This is the upper length of the upright on a backpack tool support; it must pull out of the lower length for transport. Heights count from the lower tube's rim. That tube has a 22.4 mm bore, straight for 260 mm below the rim, and a 6.2 mm hole in its right side at −40 mm for a 6 mm spring button housed in this piece. A bracket for gas struts wraps round at +67 mm, and its 5 mm cross pin, running left to right at +106 mm, brings 990 N down along the piece. The head's socket, 22.2 mm in diameter, has its floor at +293 mm, with an M5 screw running fore and aft at +274 mm. Fore-and-aft bending reaches 47 N m below the bracket, taken as double that for a proof test, and fades towards the head. Outdoor use; 1,000 a year.

Bending decides the wall. Drawn 6061-T6 tube, 22 mm in diameter, fits both bores. With a 2.5 mm wall the section modulus is 673 mm³, so 47 N m gives 70 MPa and the proof test 140 MPa, against a yield of about 240. A 1.5 mm wall would reach 203 MPa in the proof test.

The tube goes 150 mm into the lower one. Over that length the bending becomes a pair of side forces of about 310 N; half the depth would double them. The total length is 443 mm.

The button's hole, in one wall only, and the pin's hole lie at the sides, on the neutral axis. The pin bears on two walls: 990 / (2 × 2.5 × 5) = 40 MPa. Only the 5.1 mm screw hole runs fore and aft, 19 mm from the top, where little bending is left.

The tube is sawn, faced, chamfered 0.5 mm outside at both ends, drilled in a jig and anodised.

CAD program (OpenSCAD, mm):

```openscad
// Post. Where it is bent most, its holes lie on the neutral axis.
// Heights here count from a point 334 below the lower tube's rim (MAST_RIM); +y is the right side.

$fn = 96;

MAST_RIM = 334;
TUBE_D = 22;
POST_WALL = 2.5;
LEAD_IN = 0.5;
POST_OVERLAP = 150;
BUTTON_AT = 294;
BUTTON_HOLE = 6.2;
POST_CLAMP_AT = 401;
PIN_FROM_CLAMP = 39;
PIN_D = 5;
HINGE_AT = 654;
HEAD_SCREW_Z = -46;
HEAD_SOCKET_FLOOR = -27;
HEAD_SCREW_HOLE = 5.1;
POST_START = MAST_RIM - POST_OVERLAP;
POST_END = HINGE_AT + HEAD_SOCKET_FLOOR;

module tube() {
    r = TUBE_D / 2;
    bore = r - POST_WALL;
    rotate_extrude()
        polygon([
            [bore, POST_START],
            [r - LEAD_IN, POST_START],
            [r, POST_START + LEAD_IN],
            [r, POST_END - LEAD_IN],
            [r - LEAD_IN, POST_END],
            [bore, POST_END]
        ]);
}

module post() {
    difference() {
        tube();
        translate([0, 0, BUTTON_AT])
            rotate([-90, 0, 0])
                cylinder(d = BUTTON_HOLE, h = TUBE_D);
        translate([0, 0, POST_CLAMP_AT + PIN_FROM_CLAMP])
            rotate([90, 0, 0])
                cylinder(d = PIN_D, h = 2 * TUBE_D, center = true);
        translate([0, 0, HINGE_AT + HEAD_SCREW_Z])
            rotate([0, 90, 0])
                cylinder(d = HEAD_SCREW_HOLE, h = 2 * TUBE_D, center = true);
    }
}

post();
```
